Seal for the lid of a motor's terminal box, to IP65. The lid has only two screws, at opposite corners, and is opened often. All sizes lie in the plane of the joint, from the middle of its front edge. The joint slopes down to the rear at 20°.

- Box rim: outside 101.6 mm long, 90 mm wide, corners R5.5. Rim width 4.8 mm at the front, 3.7 mm at the rear, 3.5 mm at the sides.
- Screws at (6.9, 39.5) and (95.8, −39.5). Round each the box has a boss of about 8 mm radius, and the lid a metal stop. The stops stand upright and taper, so at the lid's face each measures 7.9 mm across and 8.4 mm along the slope.
- The stops hold the joint 1.3 mm open.
- The screw holes are not sealed.
- It must stay with the lid when that is lifted off.
- 2,000 a year.

With two screws for a rim of about 370 mm, the seal has to close under little force. Solid rubber would hold the free corners open, so I use closed-cell sponge, die cut from 2 mm sheet. The stops leave 1.3 mm, which squeezes it by a third.

The outline and the window follow the box's rim, so the strip is 3.5 mm wide at the sides. Water can creep down the screws, so at those two corners the strip passes inside the stops. Notches of 4.5 mm radius would leave 0.6 mm beside the metal, but along the slope only 0.2 mm at the rear stop and nothing at the foot of the front one. Sponge could then be caught under a stop and hold the lid off it. So the notches have a radius of 5 mm, which leaves at least 0.5 mm all round. The box's bosses carry the strip there, and at its narrowest it keeps 2.7 mm.

It is glued to the lid, so it comes off with it and cannot be dropped or laid in crooked.

CAD program (build123d, mm):

```python
"""Lid gasket, laid flat, with +X to the rear and +Z to the lid. The origin lies 4.8 mm in front of the joint's front edge."""

import math
from build123d import *

BOX_L = 100
BOX_W = 90
BOX_R = 5.5
LEDGE = 4.5
SLOPE = 20
BOX_WALL = 3.5
BOX_FRONT = 9
LID_SCREWS = [(11, BOX_W / 2 - BOX_R), (BOX_L - BOX_R, BOX_R - BOX_W / 2)]
LID_GASKET_T = 2
STOP_D = 7.4  # where the stop's taper would end, 3 mm below the joint; in the joint it is larger
LID_BOSS_R = 8


def sloping(x):
    """A length in plan, as measured along the joint."""
    return x / math.cos(math.radians(SLOPE))


with BuildPart() as gasket:
    with BuildSketch():
        with Locations((sloping(LEDGE + BOX_L) / 2, 0)):
            RectangleRounded(sloping(BOX_L - LEDGE), BOX_W, BOX_R)
        with BuildSketch(mode=Mode.PRIVATE) as window:
            with Locations((sloping(BOX_FRONT + BOX_L - BOX_WALL) / 2, 0)):
                RectangleRounded(sloping(BOX_L - BOX_WALL - BOX_FRONT), BOX_W - 2 * BOX_WALL, 3)
            with Locations(*[(sloping(x), y) for x, y in LID_SCREWS]):
                Circle(LID_BOSS_R, mode=Mode.SUBTRACT)
        add(window.sketch, mode=Mode.SUBTRACT)
        notch = STOP_D / 2 + 1.3  # leaves 0.5 at the foot of the front stop, which stands aslant in the sheet
        with Locations(*[(sloping(x) + math.copysign(10, x - BOX_L / 2), y + math.copysign(10, y)) for x, y in LID_SCREWS]):
            RectangleRounded(20 + 2 * notch, 20 + 2 * notch, notch, mode=Mode.SUBTRACT)
    extrude(amount=LID_GASKET_T)

result = gasket.part
```
